A small gear reducer uses the same wheel in its first two stages, 3,600 a year altogether.

- Meshes, both module 0.3, 25° pressure angle, pinion shift +0.4: a 7-tooth pinion at 5.55 mm centre distance, and an 8-tooth pinion at 5.70 mm.
- Each wheel sits on a hexagonal hub, 1.63 mm across flats with its corners turned to 1.85 mm, against the shoulder of the next pinion. There is 1.3 mm of height above that shoulder.
- Torque: up to 180 mN m in the second stage, both ways, for short moments. The first stage turns at up to 4,500 rpm.
- Greased, in a closed case.

Both centre distances give the same tooth count: 2 × 5.55 / 0.3 − 7 = 30, and 2 × 5.70 / 0.3 − 8 = 30. A shift of −0.4 balances the pinions' +0.4, so one wheel does fit both places.

The second stage sets the load, 0.18 / 0.0045 = 40 N at the teeth. On a 1.2 mm face that calls for hard flanks, so it is case-hardening steel: turned, broached, hobbed, then hardened. The 1.2 mm leaves 0.1 mm of running room above.

A keyway would leave hardly any hub at this size. The bore is a 1.65 mm hexagon, 0.02 mm over the hub, which carries the torque while adhesive only takes up the slack. One face has a small chamfer round the bore to start it on the hub. It is 2.05 mm across at the face, 0.1 mm a side more than the hub's corners; at 1.85 mm it would be no wider than they are and would lead nothing in. The teeth are thinned by 0.14 of the module, 0.04 mm, so that the fast meshes run freely.

The part in build123d (millimetres):

```python
"""Fast wheel. Serves the first and the second stage."""

from math import acos, cos, degrees, pi, radians, sin, tan
from build123d import *

def polar(radius, angle, about=(0, 0)):
    return about[0] + radius * cos(radians(angle)), about[1] + radius * sin(radians(angle))


MODULES = (0.3, 0.3, 0.3, 0.4)
WHEEL_TEETH = (30, 30, 33, 34)
PRESSURE_ANGLE = 25
SHIFTS = (0.4, 0.4, 0.4, 0.35)  # plus on the pinion, minus on the wheel
WHEEL_BACKLASH = (0.14, 0.14, 0.06, 0.06)
WHEEL_Z = ((6.2, 7.4), (4.8, 6), (2.5, 4.6), (-1.25, 2.35))
HUB_AF = (1.65, 1.65, 2.5)
UP, DOWN = (0, 0, 1), (0, 0, -1)


def level(z):
    return Plane.XY.offset(z)


def turned(outline):
    """A solid of revolution about Z from (radius, z) corners."""
    return Solid.revolve(Face(Wire.make_polygon([(r, 0, z) for r, z in outline])), 360, Axis.Z)


def hole(mouths, out, steps):
    """Cuts a round hole at each mouth. out points away from the metal; steps are (diameter, depth) corners."""
    tool = turned([(0, -steps[0][1]), *((d / 2, -depth) for d, depth in steps), (0, -steps[-1][1])] if steps[-1][0] else
                  [(0, -steps[0][1]), *((d / 2, -depth) for d, depth in steps)])
    add([Plane(mouth, z_dir=out).location * tool for mouth in mouths], mode=Mode.SUBTRACT)


def slab(outline, z0, z1, mode=Mode.ADD):
    extrude(level(z0) * outline, z1 - z0, dir=UP, mode=mode)


def hexagon(across_flats):
    with BuildSketch() as sketch:
        RegularPolygon(across_flats / 2, 6, major_radius=False)
    return sketch.sketch


def gear_outline(module, teeth, shift, backlash, cut=0):
    """Involute teeth, the first on +X."""
    pressure = radians(PRESSURE_ANGLE)
    base, root, tip = module * teeth / 2 * cos(pressure), module * (teeth / 2 - 1.25 + shift), module * (teeth / 2 + 1 + shift - cut)
    start = max(base, root)

    def half_angle(radius):
        roll = acos(min(base / radius, 1))
        return degrees((pi / 2 + 2 * shift * tan(pressure) - backlash) / teeth + tan(pressure) - pressure - tan(roll) + roll)

    edges = []
    for k in range(teeth):
        middle, step = 360 * k / teeth, 360 / teeth
        rise, fall = ([polar(r, middle + side * half_angle(r)) for r in (start, (start + tip) / 2, tip)] for side in (-1, 1))
        foot, heel, toe = (polar(root, middle + a) for a in (-half_angle(start), half_angle(start), step - half_angle(start)))
        edges += [Edge.make_three_point_arc(*rise), Edge.make_three_point_arc(rise[2], polar(tip, middle), fall[2]),
                  Edge.make_three_point_arc(*fall[::-1]), Edge.make_three_point_arc(heel, polar(root, middle + step / 2), toe)]
        if start > root:
            edges += [Edge.make_line(foot, rise[0]), Edge.make_line(fall[0], heel)]
    return Face(Wire(edges))


def wheel_outline(stage):
    return gear_outline(MODULES[stage], WHEEL_TEETH[stage], -SHIFTS[stage], WHEEL_BACKLASH[stage])


stage = 0

width = WHEEL_Z[stage][1] - WHEEL_Z[stage][0]
with BuildPart() as gear:
    slab(wheel_outline(stage), 0, width)
    slab(hexagon(HUB_AF[stage]), 0, width, Mode.SUBTRACT)
    hole([(0, 0, 0)], DOWN, [(HUB_AF[stage] + 0.4, 0), (HUB_AF[stage] - 0.2, 0.3)])  # opens wider than the hub's corners

result = gear.part
```
